On top of a side brush's gear case, this cover carries the motor and the upper ends of the shafts. In plan from the brush's shaft, the case's 1.6 mm wall runs round circles of radius 14.6 mm at (0, 0), 13.1 mm at (8.3, 14.3) and (17.9, 25.8), and 11.8 mm at the motor's axis (29.2, 37.1), with 1.75 mm pilot holes at (14.4, -10.1), (-4.4, 24.2) and (43.1, 42.2); the brush shaft's 6.4 mm journal and the second gear's 2 mm pin rise 1.4 mm above the rim, the first gear's pin ends 1.4 mm below it, and the gears' tops lie 3.9 and 0.3 mm below. The motor points down, with a 6.2 mm boss 1.5 mm high and two M2.5 threads 17 mm apart; the second gear, 24.6 mm across, runs close under the cover, tooth forces stay below 13 N, and 300,000 are needed a year.

One plate holds the motor and all the shafts, so a single tool sets every centre distance on this side. I mould it in glass-filled nylon, 1.6 mm thick, which is enough for 13 N and just takes the motor's 1.5 mm boss in a 6.3 mm hole.

The motor's screws come from below, and their heads hang into the case beside the second gear. In line with that gear, one screw would sit 16 − 8.5 = 7.5 mm from its centre, inside its 12.3 mm radius. So I turn the pair square to that line, where the screws are 18 mm away.

The brush's journal runs in a 6.65 mm hole. A 4.4 mm boss reaches 3.8 mm down to the first gear's short pin, and a 0.2 mm one surrounds the second's. Each stops 0.1 mm above its gear. The pin holes are 2.1 mm with flared mouths. Three 2.4 mm holes in round lobes take the screws.

The part in FreeCAD (millimetres):

```python
"""Brush case cover: z counts from the gear case's back, so the case's rim is at 13.4."""

import math
import FreeCAD as App
import Part
from FreeCAD import Vector

SIDES = (1, -1)  # the motor's two screws, either side of its axis
DRAFT = 0.6


def polar(r, angle, about=(0, 0)):
    return about[0] + r * math.cos(math.radians(angle)), about[1] + r * math.sin(math.radians(angle))


def chain(*legs):
    """Shaft centres from the origin on, each a distance and a direction from the last."""
    centres = [(0, 0)]
    for distance, angle in legs:
        centres.append(polar(distance, angle, centres[-1]))
    return centres


CASE_WALL = 1.6
SMALL_CLEAR = 2.4
SHIFT = 0.3
SMALL_TEETH = 12
BIG_TEETH = 48
BIG_W = 3.2
FINE_MODULE = 0.5
FINE_PINION_TEETH = 16
FINE_OUTPUT_TEETH = 54
LAYERS = (1.9, 6.3, 9.9)  # undersides of the three wheels above a case's back
CASE_H = 13.4
COVER_TOP = CASE_H + CASE_WALL
FACE_370 = (6.2, 8.5, 2)


def apart(module, a, b):
    return module * (a + b) / 2


FINE_STAGES = [apart(FINE_MODULE, *pair) for pair in ((FINE_OUTPUT_TEETH, SMALL_TEETH), (BIG_TEETH, SMALL_TEETH), (BIG_TEETH, FINE_PINION_TEETH))]
BRUSH_TRAIN = chain(*zip(FINE_STAGES, (60, 50, 45)))
BRUSH_CASE_SCREWS = [polar(17.6, -35), polar(16.1, 142, BRUSH_TRAIN[1]), polar(14.8, 20, BRUSH_TRAIN[3])]


def outline(*circles):
    """The face inside a band drawn anticlockwise round circles (x, y, r)."""
    runs = []
    for (x, y, r), (u, v, q) in zip(circles, circles[1:] + circles[:1]):
        normal = math.degrees(math.atan2(v - y, u - x) - math.acos((r - q) / math.hypot(u - x, v - y)))
        runs.append((normal, polar(r, normal, (x, y)), polar(q, normal, (u, v))))
    edges = []
    for (before, _, arrive), (after, leave, end), (x, y, r) in zip(runs[-1:] + runs, runs, circles):
        turn = (after - before) % 360
        middle = polar(r, before + turn / 2, (x, y))
        edges.append(Part.Arc(Vector(*arrive, 0), Vector(*middle, 0), Vector(*leave, 0)).toShape())
        edges.append(Part.LineSegment(Vector(*leave, 0), Vector(*end, 0)).toShape())
    return Part.Face(Part.Wire(edges))


def band(circles, grow=0):
    """The convex outline round circles in any order."""
    circles = [(x, y, r + grow) for x, y, r in circles]
    outermost = [max(circles, key=lambda c: c[0] * math.cos(t) + c[1] * math.sin(t) + c[2]) for t in (k * math.pi / 360 + 0.001 for k in range(720))]
    return outline(*[c for c, last in zip(outermost, outermost[-1:] + outermost) if c != last])


def discs(d, z0, z1, *places):
    """Upright cylinders of diameter d from z0 up to z1."""
    return [Part.makeCylinder(d / 2, z1 - z0, Vector(*at, z0)) for at in places]


def socket(d, mouth, end, at):
    """A round hole with a lead-in at its mouth."""
    lead = 0.3
    cone = Part.makeCone(d / 2 + lead, d / 2, lead, Vector(*at, mouth))
    return cone.fuse(Part.makeCylinder(d / 2, end - mouth - lead, Vector(*at, mouth + lead)))


def tip_r(count, module):
    return module * (count / 2 + 0.9 - SHIFT)


def rooms(train, *radii):
    return [(*centre, r) for centre, r in zip(train, radii)]


FINE_ROOM, OUTPUT_ROOM = tip_r(BIG_TEETH, FINE_MODULE) + 0.8, tip_r(FINE_OUTPUT_TEETH, FINE_MODULE) + 0.8
BRUSH_ROOM = rooms(BRUSH_TRAIN, OUTPUT_ROOM, FINE_ROOM, FINE_ROOM, 11.8)
GEAR_PIN = 2
PIN_GUIDE = GEAR_PIN + 0.1


def motor_bearing(train):
    """The direction of the motor's two screws: square to its mesh."""
    (x, y), (u, v) = train[-2:]
    return math.degrees(math.atan2(v - y, u - x)) + 90


def motor_holes(train, face=FACE_370):
    boss, screw_r, _ = face
    screws = [polar(s * screw_r, motor_bearing(train), train[-1]) for s in SIDES]
    return discs(boss + 0.1, CASE_H, COVER_TOP, train[-1]) + discs(2.8, CASE_H, COVER_TOP, *screws)


def case_cover(room, screws, train):
    """The cover of a three-stage case, which holds the pins' other ends."""
    mouths = (LAYERS[1] + BIG_W + 0.1, CASE_H - 0.2)
    plate = band(room, CASE_WALL)
    plate.translate(Vector(0, 0, CASE_H))
    cover = plate.extrude(Vector(0, 0, CASE_WALL))
    cover = cover.multiFuse(discs(5, CASE_H, COVER_TOP, *screws)).removeSplitter()

    length = CASE_H - mouths[0]
    tip = 4.4 / 2 - length * math.tan(math.radians(DRAFT))
    long_boss = Part.makeCone(tip, 4.4 / 2, length, Vector(*train[1], mouths[0]))
    short_boss = discs(4.4, mouths[1], CASE_H, train[2])
    cover = cover.multiFuse([long_boss] + short_boss).removeSplitter()

    for centre, mouth in zip(train[1:], mouths):
        cover = cover.cut(socket(PIN_GUIDE, mouth, COVER_TOP, centre))
    return cover.cut(discs(SMALL_CLEAR, CASE_H, COVER_TOP, *screws))


cover = case_cover(BRUSH_ROOM, BRUSH_CASE_SCREWS, BRUSH_TRAIN)
cover = cover.cut(discs(6.65, CASE_H, COVER_TOP, (0, 0)) + motor_holes(BRUSH_TRAIN))

result = cover.removeSplitter()
Part.show(result)
```
